- Job: one half of a bolted joint that holds a cage of floats to the side of an amphibious boat. The same piece serves on the boat and on the cage.
- The boat's post is 100 mm wide and the cage's is 50 mm. They face each other on one centre line, 20 mm apart, and both are hollow.
- Each cage hangs on two such joints, and must come off with ordinary spanners.
- Load per joint: 10 kN of lift when the floats are under, acting 460 mm outside the joint. That is 4.6 kN m, pulling the joint open at its foot.
- Height free on the posts: 630 mm.
- Always wet with slurry.
- Needed: 320 a year.

Two equal plates fill the 20 mm gap, so each is 10 mm thick. One laser-cut S355 blank, welded to its post and painted, serves both sides.

Bolts through hollow posts would crush them, so the 150 mm wide plate stands out past one side of the post. Its three 17.5 mm holes for M16 lie 95 mm from the posts' centre line, where head and nut are both in the open.

Height makes the joint strong: the plate is 560 mm tall with holes at 230 mm pitch. Tipping about the top edge, the lowest bolt carries about 6.9 kN.

That bolt is 70 mm from the narrower post. Over some 120 mm of plate it bends the steel to about 240 MPa, below the 355 MPa yield. The corners are rounded by 15 mm.

The part in build123d (millimetres):

```python
"""Cage pad. Its origin is the plate's middle, with z up; the posts' centre line lies at x = -50."""

import math
from build123d import *

def sin(angle):
    return math.sin(math.radians(angle))


def tan(angle):
    return math.tan(math.radians(angle))


HEX = {
    6: (10, 4, 5.2, 7, 1, 6.6),
    8: (13, 5.3, 6.8, 9.2, 1.25, 9),
    10: (16, 6.4, 8.4, 11.4, 1.5, 11),
    12: (18, 7.5, 10.8, 14.4, 1.75, 13.5),
    16: (24, 10, 14.8, 19.6, 2, 17.5),
    20: (30, 12.5, 18, 24, 2.5, 22),
}
CLEAR = {d: sizes[5] for d, sizes in HEX.items()}
CAGE_PAD = (150, 560, 10)
CAGE_PAD_HOLES = [(45, v) for v in (-230, 0, 230)]


def outline(points):
    """A flat face through corners (x, y, z), or (x, y, z, radius) where they are rounded."""
    corners, runs = [Vector(p[:3]) for p in points], []
    for k, (point, corner) in enumerate(zip(points, corners)):
        if len(point) < 4:
            runs.append((corner, None, corner))
            continue
        back, on = (corners[k - 1] - corner).normalized(), (corners[(k + 1) % len(corners)] - corner).normalized()
        half, radius = back.get_angle(on) / 2, point[3]
        crown = corner + (back + on).normalized() * (radius / sin(half) - radius)
        runs.append((corner + back * radius / tan(half), crown, corner + on * radius / tan(half)))
    edges = []
    for (start, crown, end), following in zip(runs, runs[1:] + runs[:1]):
        if crown is not None:
            edges.append(Edge.make_three_point_arc(start, crown, end))
        if (following[0] - end).length > 1e-6:
            edges.append(Edge.make_line(end, following[0]))
    return Face(Wire(edges))


def figure(points):
    """An outline for a sketch: corners (u, v) or (u, v, radius)."""
    return outline([(p[0], p[1], 0, *p[2:]) for p in points])


def oblong(w, h, r=0, u=0, v=0):
    return [(u + a * w / 2, v + b * h / 2, *[r][: r > 0]) for a, b in ((-1, -1), (1, -1), (1, 1), (-1, 1))]


def bores(d, centres):
    return [(u, v, d) for u, v in centres]


t = CAGE_PAD[2]
shape = oblong(*CAGE_PAD[:2], 15)
holes = bores(CLEAR[16], CAGE_PAD_HOLES)
windows = ()

with BuildPart() as part:
    with BuildSketch(Plane.XZ):
        if isinstance(shape, list):
            add(figure(shape))
        else:
            Circle(shape / 2)
        for u, v, d in holes:
            with Locations((u, v)):
                Circle(d / 2, mode=Mode.SUBTRACT)
        for window in windows:
            add(figure(window), mode=Mode.SUBTRACT)
    extrude(amount=t / 2, both=True)

result = part.part
```
